- Driven belt pulley on a 10 mm cross shaft in a robot's forearm.
- Datum: the outer face of the shaft bearing's inner ring, z outward.
- Shaft: ends at z = 10.4, with an M4 thread in its end for a screw and a 12 mm washer, which clamp the pulley against the bearing. A 3 mm key from z = 1.2 to 9.2 stands 1.2 mm proud.
- Belt: HTD, 5 mm pitch, 9 mm wide, at z = 4.7 to 13.7. The motor's pulley has 14 teeth and the ratio is 4:1. That pulley keeps the belt from running outward.
- Close behind: a bearing carrier with a 23 mm hole and 36 mm lip up to z = 1.7, and screw heads on a 52 mm circle up to z = 1.9.
- Cover inside at z = 18.2 and 56 mm radius.
- 5 N m peak, reversing.
- 400 a year.

Four times 14 teeth makes 56, so the pulley is 88 mm across its teeth. They are 11 mm wide for the 9 mm belt.

The space behind decides the back. A 16 mm hub reaches through the carrier's 23 mm hole to the bearing ring. The 92 mm rim, which keeps the belt from running inward, is only 1.5 mm thick and passes the screw heads by 0.3 mm. The outer side has no rim, so the belt slips on from there.

A 17 mm counterbore, 4 mm deep, takes washer and screw head below the end face. Its floor lies 0.3 mm beyond the shaft's end, so the screw clamps the hub and not the shaft.

At 5 N m the key presses with 1,000 N on about 5 x 1.2 mm, or 167 MPa. That is why I choose 7075-T6. It is turned, its grooves are milled, and the keyway is broached.

The part in CadQuery (millimetres):

```python
"""A6 pulley. Its teeth begin at z = 0, which is z = 3.7 from the brief's datum; z runs outward in both."""

import math
import cadquery as cq

CHAMFER = 0.3
KEY = 3
KEY_DEPTH = 1.4  # DIN 6885: depth of the way in a hub of this bore
CROSS_BEARING_WIDTH = 12
BELT_PITCH = 5
BELT_CORD = 0.57
GROOVE = 3.2
GROOVE_DEPTH = 2.2
PULLEY_WIDTH, PULLEY_RIM = 11, 3
TWIST_TEETH = (14, 56)  # motor pulley, driven pulley
MODULE = 0.8
PINION_TEETH = 18
RING_TEETH = 119
MITRE_BACK = 22
SHIM = 0.5

SHAFT_X = MODULE * (PINION_TEETH + RING_TEETH) / 2
CROSS_SEAT_END = SHAFT_X + MITRE_BACK + SHIM + CROSS_BEARING_WIDTH  # where the shaft's bearing ends; its end is the brief's datum
BELT_X = 93  # where the teeth of the wrist's pulleys begin
SHAFT_D = 10
PULLEY_SINK = 4
SINK_D = 17
HUB_D = 16

teeth = TWIST_TEETH[1]
d = round(teeth * BELT_PITCH / math.pi - 2 * BELT_CORD, 2)
start, end = CROSS_SEAT_END - BELT_X, PULLEY_WIDTH
bore_r, hub_r, rim_r, tooth_r = SHAFT_D / 2, HUB_D / 2, round(d + 4) / 2, d / 2
c = CHAMFER

# Teeth from z = 0, the rim before them, then the hub
wheel = (
    cq.Workplane("XZ")
    .polyline([
        (bore_r + c, start),
        (hub_r - c, start),
        (hub_r, start + c),
        (hub_r, -PULLEY_RIM / 2),
        (rim_r - c, -PULLEY_RIM / 2),
        (rim_r, -PULLEY_RIM / 2 + c),
        (rim_r, -c),
        (rim_r - c, 0),
        (tooth_r, 0),
        (tooth_r, end - c),
        (tooth_r - c, end),
        (bore_r, end),
        (bore_r, start + c),
    ])
    .close()
    .revolve(360, (0, 0, 0), (0, 1, 0))
)

grooves = (
    cq.Workplane("XY")
    .polarArray(tooth_r, 0, 360, teeth)
    .slot2D(2 * GROOVE_DEPTH, GROOVE)
    .extrude(PULLEY_WIDTH)
)

keyway = (
    cq.Workplane("XY", origin=(0, 0, start))
    .rect(bore_r + KEY_DEPTH, KEY, centered=(False, True))
    .extrude(end - start)
)

sink = (
    cq.Workplane("XY", origin=(0, 0, end - PULLEY_SINK))
    .circle(SINK_D / 2)
    .extrude(PULLEY_SINK)
)

result = wheel.cut(grooves).cut(keyway).cut(sink)
```
